A service door closes an opening of 507 × 551 mm in the rear wall of an IP54 control cabinet. Behind the opening runs a rebate, 3 mm deeper than the inner face of the 2 mm wall, with a foam seal 6 mm wide and 4.5 mm thick that must be squeezed to about 3. From the opening's lower corner on the latch side, the latch spindle is at (44, 274) and needs a 16.3 mm hole, and two steel hinge arms, 8 mm thick, reach the inner face near the other side, at heights of 78 and 489 mm. The door is opened by hand and lifts off for service; 30 are needed a year.

The seal pushes back all round while one latch and two hinges hold the door, so the leaf must stay flat between them. I make it 6 mm thick, three times the wall, without a folded rim, which would get in the way of the rebate.

A leaf of 3 mm would be too thin. Soft foam squeezed by a third presses with about 0.03 N/mm², which is 0.18 N on each millimetre of the 6 mm strip. It would bend the two corners on the latch side out by over 1 mm, so the foam there would stay over 4 mm thick and might let in dust and water. At 6 mm the leaf is eight times as stiff and holds these corners to about 0.3 mm, so the foam there is still squeezed to about 3.3 mm. It weighs 13 kg, and is of S235, as DC01 is not rolled that thick. The added thickness lies outside, so I ask the latch's designer for 3 mm more reach than a 3 mm leaf would need.

The leaf is a plain sheet of S235, cut by laser to 503 × 547 mm. That leaves 2 mm of gap on every side, enough for powder coating and for the hinges' play. Its corners are rounded to 3 mm.

Shut, its inner face is level with the wall's inner face and squeezes the foam from 4.5 to 3 mm at the latch and the hinges. Its outer face then stands 4 mm proud. The only hole is the 16.3 mm one for the latch; the hinge arms are welded on behind, so nothing else has to be sealed.

The model, in CadQuery:

```python
"""Right door, drawn where it stands when shut: the opening's lower corner on the latch side is at y = 38, z = 847, the wall's inner face is at x = 1308, and x points out of the cabinet."""

import cadquery as cq

SKIRT_X = 1310
SHEET = 2
DOOR_Y, DOOR_Z, DOOR_T, DOOR_GAP = (38, 545), (847, 1398), 6, 2  # a leaf of 3 would bend away from the seal
LATCH_Y = 82
LATCH_Z = 1121
DOOR_IN, DOOR_OUT = SKIRT_X - SHEET, SKIRT_X - SHEET + DOOR_T

result = (
    cq.Workplane("YZ", origin=(DOOR_IN, sum(DOOR_Y) / 2, sum(DOOR_Z) / 2))
    .rect(DOOR_Y[1] - DOOR_Y[0] - 2 * DOOR_GAP, DOOR_Z[1] - DOOR_Z[0] - 2 * DOOR_GAP)
    .extrude(DOOR_T)
    .edges("|X")
    .fillet(3)
    .faces(">X")
    .workplane(origin=(DOOR_OUT, LATCH_Y, LATCH_Z))
    .hole(16.3)
)
```
